- Carries both front castors of a 210 kg guided cart and passes their load up into two lengthwise rails.
- Datum: middle of the beam; y across the cart, x along it.
- The rails lie on top. They take M6 screws from below at y = +/-240, anywhere along x.
- Uprights stop the beam at both ends, 510 mm apart.
- Below hang four blocks, 60 mm along x and 30 mm along y, at y = +/-85 and +/-185. Each is held by two M6 screws at x = +/-15.
- At each end an 8 mm steel angle must be clamped underneath by the same screws that hold the beam.
- The height between rails and blocks is 30 mm.
- One castor pushes up with as much as 1.35 kN, shared by its two blocks.
- Thin cables need clipping along the front edge.
- 100 a year, near the floor, indoors.

With 30 mm of height and 60 mm blocks below, a 60 x 30 mm slotted profile laid flat fits directly. Its lower slots run at x = +/-15, where the blocks' screws arrive, and the slot in its front edge takes the cable clips. It is sawn to 510 mm, the full gap between the uprights.

The ends are different. Their screws must pass right through to reach the rails and clamp the steel angles as well. Four 6.6 mm holes are drilled at x = +/-15, y = +/-240, in a jig. They lie over the supports, where there is hardly any bending.

If both castors pushed with 1.35 kN, the moment between them would be 1.35 kN x 105 mm = 142 N m. Over about 3,540 mm3 that is 40 MPa, low for 6063-T6. The beam is anodised after drilling, so the bores are covered too.

CAD program (build123d, mm):

```python
"""Castor beam. Its length lies along z here, which is the brief's y; y points down."""

from build123d import *

P = 30
SLOT, LIP, SLOT_ROOM, SLOT_SIDE, SLOT_DEPTH = 8.2, 2.1, 16.6, 4.9, 9
REBATE_W, REBATE = 10.2, 0.6  # takes the cover strip flush
CORE, VOID, VOID_AT, EDGE_R = 6.8, 4.2, 11.6, 2  # the core takes M8
WIDTH = 570
SIDE = WIDTH / 2
IN_Y = SIDE - P
LEDGE_Y = IN_Y - P / 2  # inner slot of the wide floor rails
CLEAR = {3: 3.4, 4: 4.5, 5: 5.5, 6: 6.6, 8: 9}
BEAM_BOLTS = [(s * P / 2, k * LEDGE_Y) for s in (-1, 1) for k in (-1, 1)]


def grid(a, b, about=(0, 0)):
    return [(about[0] + i * a / 2, about[1] + k * b / 2) for i in (-1, 1) for k in (-1, 1)]


def mirrored(half):
    return [*half, *[(-u, v) for u, v in reversed(half)]]


SLOT_OUTLINE = mirrored([(SLOT_ROOM / 2 - SLOT_DEPTH + SLOT_SIDE, -SLOT_DEPTH), (SLOT_ROOM / 2, -SLOT_SIDE), (SLOT_ROOM / 2, -LIP), (SLOT / 2, -LIP), (SLOT / 2, -REBATE), (REBATE_W / 2, -REBATE), (REBATE_W / 2, 0)])


def wide_section():
    with BuildSketch() as section:
        RectangleRounded(2 * P, P, EDGE_R)
        for x, y, turn in [(P, 0, -90), (-P, 0, 90), *[(x, y, 0 if y > 0 else 180) for x, y in grid(P, P)]]:
            with Locations((x, y)):
                Polygon(*SLOT_OUTLINE, align=None, rotation=turn, mode=Mode.SUBTRACT)
        Polygon(*mirrored([(4.7, -13), (4.7, -9.3), (9, -5), (9, 5), (4.7, 9.3), (4.7, 13)]), align=None, mode=Mode.SUBTRACT)
        with Locations(*grid(P + 2 * VOID_AT, 2 * VOID_AT)):
            Circle(VOID / 2, mode=Mode.SUBTRACT)
        with Locations((-P / 2, 0), (P / 2, 0)):
            Circle(CORE / 2, mode=Mode.SUBTRACT)
    return section.sketch


with BuildPart() as beam:
    extrude(wide_section(), amount=IN_Y, both=True)
    with Locations(*[Pos(x, 0, z) * Rot(90, 0, 0) for x, z in BEAM_BOLTS]):
        Hole(CLEAR[6] / 2)

result = beam.part
```
